Below a freezer's door, the front of the machine base needs a cover that stands up to shoes and trolleys. The air filter behind it must still lift straight out when the door is open.

Datum: centre plane, cabinet front (y rearward), ground.

- Base pan: underside z 100, front edge y -110, sides at x ±411, with M6 nuts at y -75, z 115.
- Front panel of the machine bay: face at y 0, held by M4 screws at x ±394, z 400, which can hold the cover too.
- Base sides: from y 1.5 rearward, outside at x ±413.
- Door: lower edge at z 446, outer face at y -118; it swings over the cover. A plug in the lower edge, at x 0, y -67 with the door shut, has a flat head 30 across that reaches down to z 444.5.
- Filter: 320 wide, with a grip that reaches y -33 and z 434.

Cooling air enters through the pan from below, so the cover needs no openings for it. Yearly need: 1,500.

The cover is a U of 1.5 mm DC01, laser-cut, folded and powder coated. Its sides lie on the pan's, and its front is plain, since the air comes from below.

The top edge is what a trolley would dent. A 46 mm rim turns inward along the front and both sides; across the front it has 1.5 × 46³ / 12 = 12,200 mm⁴, while the 338 mm high sheet alone has 338 × 1.5³ / 12 = 95 mm⁴.

Behind the front rim the top stays open, 733 mm wide and 74 mm deep. The filter passes, with 41 mm for fingers ahead of its grip. The rim lies at z 438, so the door's edge swings 8 mm above it, and the head of the door's plug 6.5 mm.

Two 6.6 mm holes take the screws into the pan. At the top, 30 mm ears turn in against the front panel, from z 380 to 432, and share its upper screws. Below the ears the sides simply end at the panel's face.

The model, in build123d:

```python
"""Front cover."""

from build123d import *

RIGHT = (1, 0, 0)
FRONT = (0, -1, 0)
UP = (0, 0, 1)
BOTH, CUT = (-1, 1), Mode.SUBTRACT
WIDTH = 826
HW = WIDTH / 2
FLANGE = 30
CASTOR_H = 100
SIDE_T = 2
PANEL = 1.5
COVER_Y, COVER_TOP, COVER_RIM = -120, 438, 46
COVER_EAR = 380  # from here up the cover turns in under the front's upper screws
COVER_SCREW_Y = -75
SIDE_SCREW_Z = 115
PANEL_SCREWS = [(s * 394, z) for s in BOTH for z in (160, 400)]


def facing(point, way):
    return Plane(point, z_dir=way).location


def about(middle, size):
    return middle - size / 2, middle + size / 2


def rods(d, points, way, length, mode=Mode.ADD):
    with Locations(*[facing(p, way) for p in points]):
        Cylinder(d / 2, length, align=(Align.CENTER, Align.CENTER, Align.MIN), mode=mode)


def holes(d, points, way, depth=6):
    rods(d, points, way, depth, CUT)


def folded(plane, corners, t, span, radius=None):
    """Sheet that lies left of a line of corners, bent at a radius of one thickness."""
    r, points, sign = radius or t, [Vector(p) for p in corners], sum(plane.z_dir)
    left = [Vector(UP).cross(b - a).normalized() for a, b in zip(points, points[1:])]
    with BuildSketch(plane.offset(sign * span[0])) as section:
        with BuildLine():
            for depth in (0, t):
                arc = [points[0] + left[0] * depth]
                for p, a, b in zip(points[1:], left, left[1:]):
                    start, bend = arc[-1], r + t if a.cross(b).Z > 0 else -r
                    centre = p + (a + b) * (bend / (1 + a.dot(b)))
                    arc = [centre - n * (bend - depth) for n in (a, (a + b).normalized(), b)]
                    Line(start, arc[0])
                    ThreePointArc(*arc)
                Line(arc[-1], points[-1] + left[-1] * depth)
            for k in (0, -1):
                Line(points[k], points[k] + left[k] * t)
        make_face()
    extrude(section.sketch, span[1] - span[0], dir=plane.z_dir * sign)


x = HW - SIDE_T + PANEL
with BuildPart() as cover:
    folded(Plane.XZ, [(x, CASTOR_H), (x, COVER_TOP), (x - COVER_RIM, COVER_TOP)], PANEL, (COVER_Y + COVER_RIM + 0.5, -3 * PANEL))
    mirror(about=Plane.YZ)
    for y, top in ((0, COVER_EAR - 2), (-3 * PANEL, COVER_TOP - 2 * PANEL)):
        folded(Plane.XY, [(-x, y), (-x, COVER_Y), (x, COVER_Y), (x, y)], PANEL, (CASTOR_H, top))
    folded(Plane.XY, [(FLANGE - x, 0), (-x, 0), (-x, COVER_Y), (x, COVER_Y), (x, 0), (x - FLANGE, 0)], PANEL, (COVER_EAR, COVER_TOP - 4 * PANEL))
    folded(Plane.YZ, [(COVER_Y + COVER_RIM, COVER_TOP), (COVER_Y, COVER_TOP), (COVER_Y, CASTOR_H)], PANEL, about(0, 2 * x - 4 * PANEL))
    holes(6.6, [(-HW, COVER_SCREW_Y, SIDE_SCREW_Z)], RIGHT, WIDTH)
    holes(5, [(a, 0, z) for a, z in PANEL_SCREWS], FRONT)

result = cover.part
```
